- Closes the rear of a servo motor and carries its rear bearing, encoder and power connector. Datum: shaft axis and stator face, z rearward, y up, seen from the rear.
- Stator: 155 mm square with hollowed corners. Four windows, 8.2 wide, reach from radius 66.9 to 70, in line with M6 tie screws at (69.5, −33.2), repeated every 90°. Two 4 mm spring pins at (±72.5, 16) stand 6.5 mm out of it and earth it.
- Bearing: 52 × 15, from z = 10 to 25, true to the windows. It takes 940 N sideways and 200 N rearward.
- Encoder housing: meets at z = 30.5, with a 122.5 bore, M4 screws at (69.5, 33.2), every 90°, and a 4 mm dowel at (72.5, 0). Splash-tight.
- Encoder plate: M3 at (±39, 0), z = 39.5.
- Power connector: on top at y = 78, x = −15, z = 15; M3 holes 22.6 apart. A 15 × 6 plug must pass, to its socket at x = −15, z = 17.
- An 8 mm sensor socket passes at (26, 41.5), in a grommet for an 11 mm hole and a 6 mm wall.
- Protective earth: the connector's earth lead ends in a lug under an M4 screw at (−19, 36), z = 20.5, facing front.
- Winding: 88 to 131.6 across, with its wires up to z = 20.
- 10,000 a year.

Most of these interfaces face front, rear or up, so one A380 die casting with machined faces suits 10,000 a year.

The bearing must run true to the stator. I put four 7 mm wide spigot segments on the tie-screw bosses and turn them to 139.96 mm in one holding with the 52.01 bearing bore. The bearing hub is 62 mm across, which leaves 5 mm round the bore. A shoulder at z = 25 takes the 200 N, and a circlip groove holds the other side.

The web is 6 mm thick inside the housing spigot, where its rear stays as cast, and 5.4 mm outside it. The side walls are 4 mm at the open end. Tie-screw heads sink into corner pockets with their floor at z = 20, so the next casting covers them. A 5 mm high spigot with an O-ring groove seals the housing joint inside all the screws.

The connector's M3 threads are deeper than the wall, so a rib runs under each pair and keeps them blind. A 19 mm hole passes the plug, whose diagonal is 16.2 mm. In line with its socket the plug is 2 mm behind the hole's centre, and its corners clear the hole by 0.5 mm.

The part in FreeCAD (millimetres):

```python
"""Rear shield."""

import math
import FreeCAD as App
import Part
from FreeCAD import Vector

HALF = 77.5  # half the square
LOBE_HALF = 38
FLANK_ANGLE = 27  # the hollows take an M10 cap screw on its washer of 18 (ISO 7092)
LOBE_R = 8
HOLLOW_R = 15
CORNER = (HALF - LOBE_R, 33.2)  # a screw in the corner of a lobe
STOCK = 0.6  # on cast faces that are machined
SEAM = 0.6  # chamfer that is left at a seam
DRAFT_OUT, DRAFT_IN, DRAFT_LOW = 1, 2, 4
CAST_R, ROOM_R = 1.5, 3
LEAD = 0.5  # lead-in of bores and spigots
SHIELD_WALL = 4
REAR_AT = 76  # the stator's rear face, z = 0 here; stations along the axis (_AT) count from the motor's mounting face
HOUSING_AT = 106.5
REGISTER_D, REGISTER_H, REGISTER_W = 140, 3.5, 7  # four segments of a spigot centre each shield in windows of the stack
REGISTER_PLAY = 0.04
RELIEF = 0.3
LUG_AT, TIE_BOSS_D, TIE_CORE_D, CORNER_BOSS_D, CORNER_CORE_D, WALL_BOSS_D = 67.5, 21, 10, 13, 8.5, 7.4
LUG_ANGLE = -math.degrees(math.atan2(CORNER[1], CORNER[0]))
PAD_TOP, PAD_W, PAD_DRILLED = 78, 31, 10  # connector pads
POWER_THREAD = 5.5
PAD_RIB_D = 6
REAR_BEARING = (25, 52, 15)
REAR_BEARING_AT = 86
REAR_BORE = 52.01
REAR_CLIP = (55, 2.15, 2, 4.5)  # DIN 472
REAR_L = HOUSING_AT - REAR_AT
WEB_T = 5.4
REAR_HUB_D, REAR_HUB_Z, SHOULDER_D = 62, 5, 45
TIE_POCKET_R, TIE_HEAD_AT = 7, 96
SPIGOT_D, SPIGOT_H, SPIGOT_WALL, SPIGOT_PLAY = 122.5, 5, 4, 0.1
O_GROOVE_W = 2
O_GROOVE_DEPTH = 1.2
SPIGOT_RING_Z = 2.8
POST_X, POST_D, POST_END = 39, 7.5, 115.5  # posts of the torque plate
EARTH, EARTH_D, EARTH_AT = (-19, 36), 8, 96.5
GROMMET, GROMMET_HOLE = (26, 41.5), 11  # where the sensor's socket passes the web
LEAD_HOLE = 19  # passes the power plug
DOWEL_X = 72.5
DOWEL_D = 4
DOWEL_DEPTH = 7
DOWEL_TIGHT = 3.98
POWER_X = 15
POWER_AT = 91
FOOT_HOLES = 22.6
PITCH = {2.5: 0.45, 3: 0.5, 4: 0.7, 5: 0.8, 6: 1, 12: 1.75}
CLEAR = {2.5: 2.9, 3: 3.4, 4: 4.5, 5: 5.5, 6: 6.6}
HOUSING_DEPTH = 6
SMALL_DEPTH = 6.5


def polar(radius, angle):
    return radius * math.cos(math.radians(angle)), radius * math.sin(math.radians(angle))


def turned_by(point, angle):
    c, s = polar(1, angle)
    return point[0] * c - point[1] * s, point[0] * s + point[1] * c


def square_of(spacing):
    return [(a * spacing / 2, b * spacing / 2) for b in (-1, 1) for a in (-1, 1)]


QUARTERS = (0, 90, 180, 270)
TIE_SCREWS = [turned_by((CORNER[0], -CORNER[1]), a) for a in QUARTERS]
HOUSING_SCREWS = [turned_by(CORNER, a) for a in QUARTERS]
DOWELS, STACK_DOWELS = [(DOWEL_X, 0), (-DOWEL_X, 0)], [(DOWEL_X, 16), (-DOWEL_X, 16)]
POWER_RIBS = [(side * FOOT_HOLES / 2 - POWER_X, PAD_TOP - POWER_THREAD) for side in (-1, 1)]
POSTS = [(POST_X, 0), (-POST_X, 0)]
POWER_PAD = App.Placement(Vector(-POWER_X, PAD_TOP, POWER_AT - REAR_AT), App.Rotation(Vector(1, 0, 0), -90))


def rear_face(z):
    return App.Placement(Vector(0, 0, z), App.Rotation())


def front_face(z):
    return App.Placement(Vector(0, 0, z), App.Rotation(Vector(1, 0, 0), 180))


def rounded(corners):
    """A closed wire of straight lines with rounded corners; corners: (point, radius)."""
    bends = []
    for i, (point, radius) in enumerate(corners):
        if radius:
            u = (corners[i - 1][0] - point).normalize()
            v = (corners[(i + 1) % len(corners)][0] - point).normalize()
            half = u.getAngle(v) / 2
            reach = radius / math.tan(half)
            middle = (u + v).normalize() * (radius / math.sin(half) - radius)
            bends.append([point + u * reach, point + middle, point + v * reach])
        else:
            bends.append([point])
    edges = []
    for i, bend in enumerate(bends):
        edges.append(Part.LineSegment(bends[i - 1][-1], bend[0]).toShape())
        if len(bend) == 3:
            edges.append(Part.Arc(*bend).toShape())
    return Part.Wire(edges)


def rectangle(x, y, length, width, radius=0):
    """A rectangle round (x, y)."""
    return rounded([(Vector(x + a * length / 2, y + b * width / 2, 0), radius) for a, b in ((-1, -1), (1, -1), (1, 1), (-1, 1))])


def turned(points, rounds=()):
    """A solid of revolution from (radius, z) corners; rounds: (corner, radius)."""
    radii = dict(rounds)
    profile = rounded([(Vector(r, 0, z), radii.get((r, z), 0)) for r, z in points])
    return Part.Face(profile).revolve(Vector(0, 0, 0), Vector(0, 0, 1), 360)


def ring(bore, outside, z0, z1):
    return turned([(bore / 2, z0), (outside / 2, z0), (outside / 2, z1), (bore / 2, z1)])


def drafted(section, z0, z1, angle, radius=0, bevel=0):
    """A prism that narrows from z0 to z1, with its far edge rounded or bevelled. section: gives the wire for an inset."""
    near = section(0).translated(Vector(0, 0, z0))
    far = section(lean(z1 - z0, angle)).translated(Vector(0, 0, z1))
    part = Part.makeLoft([near, far], True, True)
    edges = [e for e in part.Edges if abs(e.CenterOfMass.z - z1) < 1e-3]
    if radius:
        part = part.makeFillet(radius, edges)
    if bevel:
        part = part.makeChamfer(bevel, edges)
    return part


def lean(height, angle):
    return abs(height) * math.tan(math.radians(angle))


def boss(d, top, floor, angle=DRAFT_IN):
    """A drafted boss, d across at its top, with a fillet where it meets the floor."""
    root, below = d / 2 + lean(top - floor, angle), floor + math.copysign(1, floor - top)
    skirt = root + CAST_R + 0.1
    return turned([(0, top), (d / 2, top), (root, floor), (skirt, floor), (skirt, below), (0, below)], [((root, floor), CAST_R)])


def tap_drill(d):
    return round(d - PITCH[d], 2 if d < 3 else 1)


def drilled_depth(d, depth):
    return depth + 3 * PITCH[d]


def blind(d, depth, drill, drilled):
    """A hole of d, and under it the rest of the drilled hole with its 140 degree point."""
    step = [(d / 2, -depth), (drill / 2, -depth)] if drill < d else []
    return turned([(0, 1), (d / 2, 1), *step, (drill / 2, -drilled), (0, -drilled - lean(drill / 2, 20))])


def tapped(d, depth):
    return blind(d, depth, tap_drill(d), drilled_depth(d, depth))


def dowel_drill(d):
    """A tight dowel's hole is reamed after it; that of a free one or a spring pin is only drilled."""
    return DOWEL_D - 0.2 if d < DOWEL_D else d


def dowel_hole(d):
    return blind(d, DOWEL_DEPTH, dowel_drill(d), DOWEL_DEPTH + 1).fuse(countersink(d + 0.6))


def countersink(d):
    return turned([(0, 0.2), (d / 2 + 0.2, 0.2), (0, -d / 2)])


def at_each(feature, face, points):
    """The feature at each point of a face. Points on a front face are also given as seen from the rear."""
    side = -1 if face.Rotation.multVec(Vector(0, 0, 1)).z < -0.5 else 1
    return [feature.transformed((face * App.Placement(Vector(x, side * y, 0), App.Rotation())).toMatrix()) for x, y in points]


def lobes(inset=0):
    """The body's section: a square whose corners are hollowed for the mounting bolts."""
    slope = math.tan(math.radians(FLANK_ANGLE))
    flank = LOBE_HALF - inset / math.cos(math.radians(FLANK_ANGLE))
    hollow = (flank + HALF * slope) / (1 + slope)
    x, y = HALF - inset, flank + inset * slope
    corners = [((x, -y), LOBE_R - inset), ((x, y), LOBE_R - inset), ((hollow, hollow), HOLLOW_R + inset)]
    return rounded([(Vector(*turned_by(p, a), 0), r) for a in QUARTERS for p, r in corners])


def corner_pocket(radius, side, angle, inset=0):
    """The room round a screw head in the corner of a lobe, open to both of its sides."""
    reach = 20 - radius
    size = 40 - 2 * inset
    pocket = rectangle(CORNER[0] + reach, side * (CORNER[1] + reach), size, size, radius - inset)
    return pocket.rotated(Vector(0, 0, 0), Vector(0, 0, 1), angle)


def room(wall, bosses=(), inset=0):
    """The inside of a casting at its open end. bosses: (points, diameter)."""
    discs = []
    for points, d in bosses:
        for x, y in points:
            # each circle starts on its outer side, in the wall
            circle = Part.makeCircle(d / 2 + ROOM_R, Vector(x, y, 0))
            circle = circle.rotated(Vector(x, y, 0), Vector(0, 0, 1), math.degrees(math.atan2(y, x)))
            discs.append(Part.Face(Part.Wire(circle)))
    core = Part.Face(lobes(wall + ROOM_R)).cut(discs).Faces[0]
    return core.makeOffset2D(ROOM_R - inset).Wires[0]


def core_pin(d, z0, z1):
    """A blind cored hole, d across at its mouth."""
    tip = (d / 2 - lean(z1 - z0, 3), z1)
    return turned([(0, z0), (d / 2, z0), tip, (0, z1)], [(tip, 0.8)])


def register_relief(face, way):
    """Between the lugs, where the lathe can't reach, the casting lies under its joint face."""
    r = REGISTER_D / 2 + RELIEF
    return turned([(0, face + way * STOCK), (r + RELIEF, face + way * STOCK), (r, face - way * RELIEF), (0, face - way * RELIEF)])


def register_lugs(face, way):
    """The spigot's segments stand on the bosses of the tie screws."""
    depth = REGISTER_D / 2 + STOCK - LUG_AT
    sections = []
    for z, inset in ((face - way * RELIEF, 0), (face + way * (REGISTER_H + STOCK), lean(REGISTER_H + STOCK + RELIEF, DRAFT_LOW))):
        section = rectangle(LUG_AT + depth / 2, 0, depth - 2 * inset, REGISTER_W - 2 * inset, 0.5)
        sections.append(section.translated(Vector(0, 0, z)))
    lug = Part.makeLoft(sections, True, True)
    return [lug.rotated(Vector(0, 0, 0), Vector(0, 0, 1), LUG_ANGLE + a) for a in QUARTERS]


def register_cut(face, way):
    """What the lathe takes off a shield's joint face and its lugs."""
    r, top = (REGISTER_D - REGISTER_PLAY) / 2, face + way * REGISTER_H
    return turned([(100, face), (r, face), (r, top - way * LEAD), (r - LEAD, top), (LUG_AT - 2, top), (LUG_AT - 2, top + way * 2), (100, top + way * 2)])


def connector_pad(x, z0, z1):
    return drafted(lambda inset: rectangle(x, PAD_TOP + 0.8 - 1.5, PAD_W - 2 * inset, 3 - 2 * inset), z0, z1, DRAFT_OUT)


def pad_cut(pad):
    return Part.makeBox(2 * PAD_W, 2, 2 * PAD_W, pad.Base - Vector(PAD_W, 0, PAD_W))


def rear_shield_casting():
    web, end = REAR_L - WEB_T, REAR_L + STOCK
    seat, head = REAR_BEARING_AT + REAR_BEARING[2] - REAR_AT - STOCK, TIE_HEAD_AT - REAR_AT
    spigot, inner, core = SPIGOT_D / 2 + STOCK, SPIGOT_D / 2 - SPIGOT_WALL, REAR_BORE / 2 - 0.25
    bosses = [(TIE_SCREWS, TIE_BOSS_D), (HOUSING_SCREWS, CORNER_BOSS_D), ([*STACK_DOWELS, DOWELS[0]], WALL_BOSS_D), (POWER_RIBS, PAD_RIB_D)]

    part = drafted(lobes, SEAM, end, DRAFT_OUT, bevel=STOCK + SEAM)
    part = part.fuse(drafted(lobes, SEAM, -STOCK, 45)).removeSplitter()
    part = part.fuse(connector_pad(-POWER_X, SEAM, REAR_L - SEAM - 0.1)).removeSplitter()
    part = part.cut(drafted(lambda inset: room(SHIELD_WALL, bosses, inset), -STOCK, web, DRAFT_IN, CAST_R))
    for a in QUARTERS:
        part = part.cut(drafted(lambda inset: corner_pocket(TIE_POCKET_R, -1, a, inset), end, head, 3, 0.8))
    part = part.cut(register_relief(0, -1))
    part = part.fuse(register_lugs(0, -1)).removeSplitter()
    part = part.fuse(boss(REAR_HUB_D, REAR_HUB_Z, web)).removeSplitter()
    part = part.fuse(at_each(boss(EARTH_D, EARTH_AT - REAR_AT, web), rear_face(0), [EARTH])).removeSplitter()
    part = part.fuse(at_each(boss(POST_D, POST_END - REAR_AT + STOCK, end), rear_face(0), POSTS)).removeSplitter()
    part = part.fuse(turned([(inner - 2, REAR_L), (spigot + 1, REAR_L), (spigot + 1, end), (spigot + 0.1, end), (spigot - 0.2, end + SPIGOT_H), (inner, end + SPIGOT_H), (inner - 0.4, end), (inner - 2, end)],
                            [((spigot + 0.1, end), 0.8), ((inner - 0.4, end), CAST_R)])).removeSplitter()
    part = part.cut(turned([(0, REAR_HUB_Z), (core, REAR_HUB_Z), (core - 0.7, seat), (SHOULDER_D / 2 - 0.3, seat), (SHOULDER_D / 2 - 0.8, end), (0, end)]))
    part = part.cut(at_each(core_pin(TIE_CORE_D, -STOCK, head - 6), rear_face(0), TIE_SCREWS))
    part = part.cut(at_each(core_pin(CORNER_CORE_D, -STOCK, REAR_L - HOUSING_DEPTH), rear_face(0), HOUSING_SCREWS))
    part = part.cut(at_each(core_pin(3.3, STOCK, -DOWEL_DEPTH), rear_face(REAR_L), [*STACK_DOWELS, DOWELS[0]]))
    part = part.cut(at_each(core_pin(5, STOCK, -1.2), rear_face(REAR_L), POWER_RIBS))
    return part.removeSplitter()


bore, bearing = REAR_BORE / 2, REAR_BEARING_AT - REAR_AT
seat, spigot, top = bearing + REAR_BEARING[2], (SPIGOT_D - SPIGOT_PLAY) / 2, REAR_L + SPIGOT_H
posts, groove = POST_END - REAR_AT, REAR_L + SPIGOT_RING_Z
part = rear_shield_casting()
# Joint to the stack, and the seat of the locating bearing
part = part.cut(register_cut(0, -1))
part = part.cut(turned([(0, REAR_HUB_Z), (bore + LEAD, REAR_HUB_Z), (bore, REAR_HUB_Z + LEAD), (bore, seat), (SHOULDER_D / 2, seat), (SHOULDER_D / 2, top), (0, top)]))
part = part.cut(ring(40, REAR_CLIP[0], bearing - REAR_CLIP[2], bearing - REAR_CLIP[2] + REAR_CLIP[1]))
# Joint to the encoder housing, with its O-ring groove, and the tops of the posts
part = part.cut(turned([(100, REAR_L), (spigot, REAR_L), (spigot, top - LEAD), (spigot - LEAD, top), (50, top), (50, posts), (30, posts), (30, posts + 2), (100, posts + 2)]))
part = part.cut(ring(SPIGOT_D - 2 * O_GROOVE_DEPTH, SPIGOT_D + 2, groove - O_GROOVE_W / 2, groove + O_GROOVE_W / 2))
part = part.cut([Part.makeCylinder(CLEAR[6] / 2, 60, Vector(x, y, -10)) for x, y in TIE_SCREWS])
part = part.cut(Part.makeCylinder(GROMMET_HOLE / 2, 60, Vector(*GROMMET, -10)))
part = part.cut(at_each(dowel_hole(DOWEL_D), front_face(0), STACK_DOWELS))
part = part.cut(at_each(tapped(4, SMALL_DEPTH), front_face(EARTH_AT - REAR_AT), [EARTH]))
part = part.cut(at_each(dowel_hole(DOWEL_TIGHT), rear_face(REAR_L), DOWELS[:1]))
part = part.cut(at_each(tapped(4, HOUSING_DEPTH + 2), rear_face(REAR_L), HOUSING_SCREWS))
part = part.cut(at_each(tapped(3, SMALL_DEPTH), rear_face(posts), POSTS))
# Pad of the power connector
part = part.cut(pad_cut(POWER_PAD))
part = part.cut(at_each(tapped(3, POWER_THREAD), POWER_PAD, square_of(FOOT_HOLES)))
lead_hole = turned([(0, 1), (LEAD_HOLE / 2 + LEAD, 1), (LEAD_HOLE / 2 + LEAD, 0), (LEAD_HOLE / 2, -LEAD), (LEAD_HOLE / 2, -PAD_DRILLED), (0, -PAD_DRILLED)])
part = part.cut(at_each(lead_hole, POWER_PAD, [(0, 0)]))

result = part.removeSplitter()
Part.show(result)
```
